A knee drive hangs on a leg brace by a socket that enters its frame. Something must catch the socket by itself and let go under a thumb.

Heights y are above the knee axis on the frame's centre line; z points away from the leg.
- Frame: flat inner face at z 16, with M3 threads at y 78 and 87. Two headed studs, with shoulders 4 mm in diameter and 1.1 mm high, stand on it at y 163 and 187.
- Socket: at y 175, give or take 1 mm; 11.6 mm diameter with a coned end. Its groove is 9.2 mm in diameter, from z 14.65 to 16.25.
- A cover leaves 1.6 mm under the frame's face beyond the socket.
- The housing's front edge is 37 mm from the centre line, with a notch 17 mm high at y 168 for the release.
- Thumb force: under 10 N. Outward pull: 10 N, the drive's weight.
- 100 a year.

With only 1.6 mm of depth, I make spring, catch and thumb tab from one 1 mm strip of 301 spring steel that bends in its own plane.

Two screws hold the root. A leaf 3.8 mm wide and 66 mm long carries a head with a 14 mm eye, set off centre so that one edge lies 1 mm inside the socket's rim, in the groove. The socket's cone pushes the eye aside on entry. The eye is larger than the socket, which allows for the 1 mm of height error.

Freeing it takes about 5 N at the tab, or 8 N at the full height error. Slots round the studs let the head slide; the lower one stops it at 1.4 mm, near 290 MPa. The stud heads back the sheet against the outward pull. The tab is 12 mm wide and turned down 42 mm from the centre line, outside the housing.

The part in CadQuery (millimetres):

```python
"""Thigh latch. A spring arm whose eye drops into the socket's groove; 5 N on the tab push it free. Two studs back it against a pull, and end its travel."""

import cadquery as cq

PIN_Y = 175
WEB_IN = 16
LATCH_T = 1
LATCH_BEND = 4
LATCH_ROOT = 92
LATCH_TAB = -42
LATCH_Y = 168
SOCKET_D = 11.6
LATCH_SCREWS = [(0, LATCH_ROOT - 14), (0, LATCH_ROOT - 5)]
LATCH_STUDS = [(0, PIN_Y - 12), (0, PIN_Y + 12)]
STUD_D = 4


def layer(z):
    return cq.Workplane("XY", origin=(0, 0, z))


LATCH_EYE, LATCH_BITE, LATCH_LEAF = 7, 1, 3.8
LATCH_SLOTS = (1.4, 2.8)         # travel at each stud; the lower one is the stop

eye = (SOCKET_D / 2 - LATCH_BITE - LATCH_EYE, PIN_Y)
blank = layer(WEB_IN - LATCH_T)

root = blank.center(0, LATCH_ROOT - 9.5).rect(13, 19).extrude(LATCH_T).edges("|Z").fillet(2)
leaf = blank.center(0, (LATCH_ROOT + PIN_Y) / 2).rect(LATCH_LEAF, PIN_Y - LATCH_ROOT).extrude(LATCH_T)
head = blank.center(-1, PIN_Y).rect(14, 34).extrude(LATCH_T).edges("|Z").fillet(2)
arm = blank.center((LATCH_TAB + 8) / 2, LATCH_Y).rect(-LATCH_TAB - 8, 12).extrude(LATCH_T)
ring = blank.center(*eye).circle(LATCH_EYE + 3).extrude(LATCH_T)

# The tab, bent down from the end of the arm
left, right = LATCH_TAB - LATCH_T / 2, LATCH_TAB + LATCH_T / 2
bend_x, bend_z = right + LATCH_BEND, WEB_IN - LATCH_T - LATCH_BEND
tip = WEB_IN - LATCH_T / 2 - 11
tab = (
    cq.Workplane("XZ", origin=(0, LATCH_Y, 0))
    .moveTo(LATCH_TAB + 8, WEB_IN)
    .lineTo(bend_x, WEB_IN)
    .tangentArcPoint((left, bend_z), relative=False)
    .lineTo(left, tip)
    .lineTo(right, tip)
    .lineTo(right, bend_z)
    .tangentArcPoint((bend_x, WEB_IN - LATCH_T), relative=False)
    .lineTo(LATCH_TAB + 8, WEB_IN - LATCH_T)
    .close()
    .extrude(6, both=True)
)

part = (
    root.union(leaf)
    .union(head)
    .edges("|Z")
    .filter(lambda e: abs(abs(e.Center().x) - LATCH_LEAF / 2) < 0.01)
    .fillet(1.5)
    .union(arm)
    .union(ring)
    .union(tab)
)

part = part.cut(blank.center(*eye).circle(LATCH_EYE).extrude(LATCH_T))
for (x, y), travel in zip(LATCH_STUDS, LATCH_SLOTS):
    slot = blank.center(x + 0.1 - travel / 2, y).slot2D(STUD_D + 0.2 + travel, STUD_D + 0.4)
    part = part.cut(slot.extrude(LATCH_T))
part = part.cut(blank.pushPoints(LATCH_SCREWS).circle(3.4 / 2).extrude(LATCH_T))

result = part
```
